Two of these form the long sides of the rectangular top frame under a robot's deck. The frame measures 1,080 by 1,000 mm outside, and its two shorter members will be cut from whatever stock you choose. A deck plate 1,020 by 920 mm lies centred on top. Legs of 177.8 mm square tube, with a 6.35 mm wall and open tops, stand below, centred 410 mm either side of the beam's middle and 95 mm in from the frame's outer long face. When the robot brakes hard, the deck presses 34 kN onto the middle of one beam. Dust and splashes must find no place to collect. Keep the depth under 200 mm. Yearly need: 600.

Between legs 820 mm apart, 34 kN at the middle bends the beam with 34 × 0.82 / 4 = 7.0 kN m. Structural tube 152.4 mm wide and 177.8 mm deep, with a 6.35 mm wall, sees about 34 MPa. That leaves the frame stiff, and S235 is enough. The deeper side stands upright because the load is vertical.

Both ends are sawn at 45°, so the outer face is 1,080 mm long and the inner one 775.2 mm. Mitred to the short members, the tubes close each other's ends, with no cap to cut and weld there. The tubes alone don't cover the legs' tops: each leg reaches 31.5 mm inward past this beam and 66.5 mm past the short member, which would leave a mouth of about 60 × 25 mm into its bore open to dirt. So this beam carries a 5 mm plate of 63 × 31 mm near each end, flush with its underside. The plate reaches 3 mm in under the beam's rounded edge, and its far edges rest on the leg's walls. It is welded to the beam first. In the frame, before the deck goes on, it is welded to the leg and to the short member, where the weld also fills the 2 mm gap under that tube's rounded edge. The frame members' tops also meet in one plane for the deck.

The deck overlaps the beam by 112 mm and stops 40 mm short of its outer face, which leaves a ledge for a fillet weld. Paint follows after welding.

CAD program (build123d, mm):

```python
"""Side beam. The origin is the middle of its length and section; the outer long face looks to -Y, and the top to +Z."""

from math import radians, sin, tan
from build123d import *

FRAME_LENGTH = 1080
BEAM = (152.4, 177.8)
TUBE_WALL = 6.35
TUBE_CORNER = 12
LEG_COVER, COVER_LAP = (63, 31, 5), 3  # a plate over what the frame leaves open of a leg's bore, and its reach under the beam's rounded edge, where the weld joins them
WAYS = {"+X": ((0, 1, 0), (1, 0, 0)), "-X": ((0, -1, 0), (-1, 0, 0)), "+Y": ((1, 0, 0), (0, 1, 0)),
        "-Y": ((1, 0, 0), (0, -1, 0)), "+Z": ((1, 0, 0), (0, 0, 1)), "-Z": ((1, 0, 0), (0, 0, -1))}
ORIGIN = Location()
CUT = Mode.SUBTRACT


def facing(way, x=0, y=0, z=0):
    """A work plane that looks that way."""
    return Location(Plane((x, y, z), x_dir=WAYS[way][0], z_dir=WAYS[way][1]))


def rounded_wire(corners, radii, flowing=False):
    arcs = []
    for k, (corner, r) in enumerate(zip(corners, radii)):
        a, b = (corners[k - 1] - corner).normalized(), (corners[(k + 1) % len(corners)] - corner).normalized()
        half = radians(a.get_angle(b)) / 2
        arcs.append([corner + a * (r / tan(half)), corner + (a + b).normalized() * (r / sin(half) - r), corner + b * (r / tan(half))] if r else [corner])
    edges = []
    for corner, arc, following in zip(corners, arcs, arcs[1:] + arcs[:1]):
        if len(arc) > 1:
            edges.append(Edge.make_bezier(arc[0], *(end + (corner - end) * 0.55 for end in arc[::2]), arc[2]) if flowing else Edge.make_three_point_arc(*arc))
        edges.append(Edge.make_line(arc[-1], following[0]))
    return Wire(edges)


def outline(points):
    """A sketch through (x, y) or (x, y, corner radius)."""
    return Face(rounded_wire([Vector(*p[:2]) for p in points], [p[2] if len(p) > 2 else 0 for p in points]))


def oblong(w, h, r=0, x=0, y=0):
    return outline([(x - w / 2, y - h / 2, r), (x + w / 2, y - h / 2, r), (x + w / 2, y + h / 2, r), (x - w / 2, y + h / 2, r)])


def pad(sketch, z0, z1, at=ORIGIN, draft=0, edge=0, mode=Mode.ADD):
    """Extrudes a sketch from z0 to z1, narrowing by the draft, with a radius on its far edge."""
    solid = extrude(Pos(0, 0, z0) * sketch, abs(z1 - z0), dir=(0, 0, 1 if z1 > z0 else -1), mode=Mode.PRIVATE).solid()
    if draft:
        walls = [face for face in solid.faces() if abs(face.normal_at().Z) < 0.5]
        solid = solid.draft(walls, Plane((0, 0, z0), z_dir=(0, 0, z1 - z0)), draft)
    if edge:
        solid = solid.fillet(edge, solid.edges().group_by(Axis.Z)[-1 if z1 > z0 else 0])
    add(at * solid, mode=mode)


section = BEAM
length = FRAME_LENGTH
mitred = True

w, h = section
with BuildPart() as tube:
    pad(oblong(w, h, TUBE_CORNER), -length / 2, length / 2, facing("+X"))
    pad(oblong(w - 2 * TUBE_WALL, h - 2 * TUBE_WALL, TUBE_CORNER - TUBE_WALL), -length / 2, length / 2, facing("+X"), mode=CUT)
    if mitred:
        pad(outline([(-length / 2 - w / 2, -w), (length / 2 + w / 2, -w), (0, length / 2 - w / 2)]), -h, h, mode=Mode.INTERSECT)
    for side in (-1, 1):  # each plate ends at the short member's inner face
        pad(oblong(*LEG_COVER[:2], x=side * (length / 2 - w - LEG_COVER[0] / 2), y=w / 2 - COVER_LAP + LEG_COVER[1] / 2), -h / 2, LEG_COVER[2] - h / 2)

result = tube.part
```
